A cart's wheels run on axles that must not turn or creep outward. Design the piece that holds one axle at its outer end.

The axle's head is 100 mm in diameter and stands 15 mm out of a flat steel cheek. It has a flat 38 mm from the axis, which runs on 2 mm into the cheek. Two M12 threads in the cheek lie 62 mm from the axis on the flat's side, 45 mm to either side of the middle. Bearings and seals drag on the axle with less than 20 N m; a locknut at the other end takes the axial clamping.

The place is dusty and sometimes wet. It must come off with one spanner when a wheel is changed. 160 a year.

A straight edge against the flat is enough to stop the axle. I make a plate 140 x 47.8 mm from 10 mm S235, with its edge 0.2 mm off the flat, so it drops into place without fitting.

The flat is 65 mm wide, so its end lies 32.5 mm from the middle. There 20 N m press with only 0.6 kN, and the two bolts set the size rather than strength. Their 13.5 mm holes let the plate be pushed square to the flat.

The plate also keeps the axle in. Behind it the axle is fully round again, and after 2 mm of outward creep that shoulder meets the plate's back.

The outline is laser-cut with 5 mm corners. Tumbling takes off the burrs, and zinc plating suits the damp better than paint, which would chip under the bolt heads.

The model, in CadQuery:

```python
"""Keeper."""

import cadquery as cq


def grid(xs, ys):
    return [(x, y) for x in xs for y in ys]


def both(size):
    return -size, size


AXLE_FLAT = 38
KEEPER_L = 140
KEEPER_W = 48
KEEPER_T = 10
KEEPER_BOLTS = grid(both(45), [AXLE_FLAT + KEEPER_W / 2])
CLEAR = {3: 3.2, 5: 5.5, 6: 6.6, 8: 9, 10: 11, 12: 13.5, 16: 17.5, 20: 22}


def oblong(x0, x1, y0, y1):
    return cq.Workplane("XY").moveTo((x0 + x1) / 2, (y0 + y1) / 2).rect(x1 - x0, y1 - y0)


keeper = (
    oblong(*both(KEEPER_L / 2), AXLE_FLAT + 0.2, AXLE_FLAT + KEEPER_W)
    .extrude(KEEPER_T / 2, both=True)
    .edges("|Z")
    .fillet(5)
)
bolts = (
    cq.Workplane("XY")
    .pushPoints(KEEPER_BOLTS)
    .circle(CLEAR[12] / 2)
    .extrude(KEEPER_T, both=True)
)

result = keeper.cut(bolts)
```
